A camera tilts inside a dry dome, driven by a small servo through a pair of gears. Design the gear on the servo; its partner will have the same teeth.

The two axes are parallel, 30 mm apart, and the ratio is 1:1. Datum: the shoulder of the servo's output, 19 mm from the dome's centre line. On it stands a spline of 25 teeth, 4.9 mm across and 3.8 mm long, with an M2.5 thread in its end and a flanged screw 7 mm across. A fixed arm begins 9 mm from the shoulder.

The servo gives 0.2 N m, 0.35 N m at peak, over 180 degrees. There will be no grease, because it would fog the dome. 40 a year.

At 1:1 on 30 mm centres the pitch circle is 30 mm. Module 1 gives 30 teeth, enough to run smoothly and still sturdy. Peak torque puts 0.35 / 0.015 = 23 N on a tooth. Over a 4 mm face that is about 16 MPa at the root, roughly a quarter of what acetal bears. Acetal also runs dry on acetal at this slow pace.

The width of 4 mm is 0.2 mm more than the spline's length. The screw's flange therefore presses on the gear, not on the spline's end, and clamps it to the shoulder. With the screw's head there is still more than 3 mm to the fixed arm.

The teeth are hobbed, as 40 a year do not justify a mould, and each is 0.15 mm thin for running play. The bore is broached to the servo's 25 teeth, 0.08 mm tight, so the gear does not rock when the camera reverses.

CAD program (CadQuery, mm):

```python
"""Servo gear."""

import math
import cadquery as cq

GEAR_MODULE = 1
GEAR_TEETH = 30
GEAR_T = 4
GEAR_BACKLASH = 0.15
SPLINE_D = 4.9
SPLINE_ROOT = 4.4
SPLINE_TEETH = 25
SPLINE_GRIP = 0.08
GEAR_SPAN = GEAR_MODULE * GEAR_TEETH


def polar(radius, angle):
    return radius * math.cos(math.radians(angle)), radius * math.sin(math.radians(angle))


def spline(less=0):
    """The servo's standard output: 25 teeth, 4.9 across."""
    points = [polar(((SPLINE_D, SPLINE_ROOT)[k % 2] - less) / 2, 180 * k / SPLINE_TEETH) for k in range(2 * SPLINE_TEETH)]
    return cq.Workplane("XY").polyline(points).close()


def gear_section():
    """Involute teeth, 20 degrees."""
    pitch_r, pressure = GEAR_SPAN / 2, math.radians(20)
    base_r, root_r, tip_r = pitch_r * math.cos(pressure), pitch_r - 1.25 * GEAR_MODULE, pitch_r + GEAR_MODULE

    def flank(r, tooth, side):
        roll = math.acos(min(base_r / r, 1))
        half = (math.pi * GEAR_MODULE / 2 - GEAR_BACKLASH) / (2 * pitch_r) + math.tan(pressure) - pressure - math.tan(roll) + roll
        return polar(r, 360 * tooth / GEAR_TEETH + side * math.degrees(half))

    teeth = cq.Workplane("XY").moveTo(*flank(root_r, 0, -1))
    for k in range(GEAR_TEETH):
        if k > 0:
            teeth = teeth.lineTo(*flank(root_r, k, -1))
        teeth = (
            teeth.lineTo(*flank(base_r, k, -1))
            .threePointArc(flank(pitch_r, k, -1), flank(tip_r, k, -1))
            .lineTo(*flank(tip_r, k, 1))
            .threePointArc(flank(pitch_r, k, 1), flank(base_r, k, 1))
            .lineTo(*flank(root_r, k, 1))
        )
    return teeth.close()


gear = gear_section().extrude(GEAR_T).cut(spline(SPLINE_GRIP).extrude(GEAR_T))

result = gear
```
